In a small servo's gear train, this wheel takes the drive from one pinion and passes it to the shaft piece that it sits on. Heights in mm from the wheel's underside.

- Driving pinion: 9 teeth, module 0.3, 25°, shift +0.6, 3.55 over the teeth, present from z -0.2 to 1.55. Centres 5.25, reduction about 2.9, backlash 0.012.
- It sits on a hub with 10 teeth of module 0.3, 25°, shift +0.6, cut down to 3.21 diameter. The hub enters from the top face and has a shoulder there. It must turn with the hub and stay put, without squeezing the hub's thin bore.
- One wheel tooth must stand over a gap of the hub.
- Stall: 0.39 N m, about 100 N at the teeth; 254 rpm unloaded.
- Room: 8.7 diameter, and another wheel passes at z 1.7.
- Grease, dry surroundings. 3,000 a year; our finest hob is module 0.3.

Nine teeth and a reduction of 2.9 call for 26. At 5.25 mm centres the pinion's +0.6 shift must be matched by -0.6 here, which gives 8.04 mm over the tips, inside the 8.7 mm room.

The wheel is 1.5 mm wide, which leaves 0.2 mm to the one above. At stall the flanks see about 2,500 MPa (110 N along the line of action, over 1.5 mm), so it is 16MnCr5, hobbed and case-hardened. That load is near the flanks' limit and suits short stalls only.

The bore repeats the hub's tooth form at 3.20 mm diameter. The teeth carry the torque, so 0.01 mm of interference only has to hold the wheel in place and hardly closes the hub's bore. A 120° countersink, 3.4 mm across, leads the hub in from the top face.

The model, in CadQuery:

```python
"""Wheel 4."""

import math
import cadquery as cq


class Mesh:
    def __init__(self, pinion, wheel, centres, width, backlash, tip):
        self.pinion, self.wheel, self.centres = pinion, wheel, centres
        self.width, self.backlash, self.tip = width, backlash, tip


PIN_PITCH = 5.25
MESHES = [
    Mesh(7, 22, 4.2, 0.4, 0.04, 2.92),
    Mesh(8, 28, PIN_PITCH, 0.5, 0.03, 3.24),
    Mesh(8, 28, PIN_PITCH, 0.8, 0.015, 3.24),
    Mesh(9, 26, PIN_PITCH, 1.5, 0.012, 3.55),
    Mesh(10, 28, 5.7, 3.2, 0.012, 3.87),
]
MODULE, PRESSURE_ANGLE = 0.3, 25
SHIFT = 0.6  # of every pinion, for a thick root and rim; each wheel is shifted in to suit its centres, and thinned by the backlash
PIN_OF = {1: "A", 2: "B", 3: "A", 4: "B"}
HUB_D = {n: MODULE * MESHES[n].pinion + 0.2 for n in PIN_OF}  # the hub's teeth, cut down, are the spline that the wheel drives
CORE_D = {n: d - 0.6 for n, d in HUB_D.items()}  # just under the roots: the wheel's bore before it is broached
HUB_MOUTH, HUB_MOUTH_ANGLE = 0.2, 120  # the wheel's countersink, over the hub's diameter


def wheel_shift(mesh):
    """The shift at which the wheel meshes with its pinion at those centres."""
    alpha, teeth = math.radians(PRESSURE_ANGLE), mesh.pinion + mesh.wheel
    working = math.acos(MODULE * teeth / 2 * math.cos(alpha) / mesh.centres)
    return round((math.tan(working) - working - math.tan(alpha) + alpha) * teeth / 2 / math.tan(alpha) - SHIFT, 3)


def wheel_tip(mesh):
    return round(MODULE * (mesh.wheel + 2 + 2 * wheel_shift(mesh)), 2)


def gear_outline(teeth, shift, tip_d, thinning=0):
    """Involute teeth with rounded roots; the first tooth points along x."""
    alpha = math.radians(PRESSURE_ANGLE)
    pitch, tip = MODULE * teeth / 2, tip_d / 2
    base, root = pitch * math.cos(alpha), pitch + (shift - 1.25) * MODULE
    thick = MODULE * (math.pi / 2 + 2 * shift * math.tan(alpha)) - thinning
    start = max(base, root + 0.25 * MODULE)
    radii = [start + (tip - start) * (k / 6) ** 1.5 for k in range(7)]
    rolls = [math.acos(min(base / r, 1)) for r in radii]
    flank = [(r, thick / 2 / pitch + math.tan(alpha) - alpha - math.tan(a) + a) for r, a in zip(radii, rolls)]
    step = 2 * math.pi / teeth

    def polar(r, angle):
        return (r * math.cos(angle), r * math.sin(angle))

    outline = cq.Workplane("XY").moveTo(*polar(start, -flank[0][1]))
    for k in range(teeth):
        rising = [polar(r, k * step - half) for r, half in flank]
        falling = [polar(r, k * step + half) for r, half in reversed(flank)]
        outline = (
            outline.spline(rising[1:], includeCurrent=True)
            .threePointArc(polar(tip, k * step), falling[0])
            .spline(falling[1:], includeCurrent=True)
            .threePointArc(polar(root, (k + 0.5) * step), polar(start, (k + 1) * step - flank[0][1]))
        )
    return outline.close()


def pinion_outline(mesh):
    return gear_outline(mesh.pinion, SHIFT, mesh.tip)


def wheel_outline(mesh):
    return gear_outline(mesh.wheel, wheel_shift(mesh), wheel_tip(mesh), mesh.backlash)


def wheel_turn(n):
    """A tooth of the wheel points at the pinion that drives it."""
    return 0 if n == 3 else 180


def pinion_turn(n):
    """A gap of the pinion faces the wheel that it drives."""
    return (180 if n == 2 else 0) + 180 / MESHES[n].pinion


def hub(n, d, width, turn=0):
    return (
        pinion_outline(MESHES[n])
        .extrude(width)
        .intersect(cq.Workplane("XY").circle(d / 2).extrude(width))
        .rotate((0, 0, 0), (0, 0, 1), turn)
    )


n = 4

mesh = MESHES[n - 1]
result = (
    wheel_outline(mesh)
    .extrude(mesh.width)
    .faces(">Z")
    .workplane(origin=(0, 0, mesh.width))
    .cskHole(CORE_D[n], HUB_D[n] + HUB_MOUTH, HUB_MOUTH_ANGLE)
    .cut(hub(n, HUB_D[n], mesh.width, pinion_turn(n) - wheel_turn(n)))
)
```
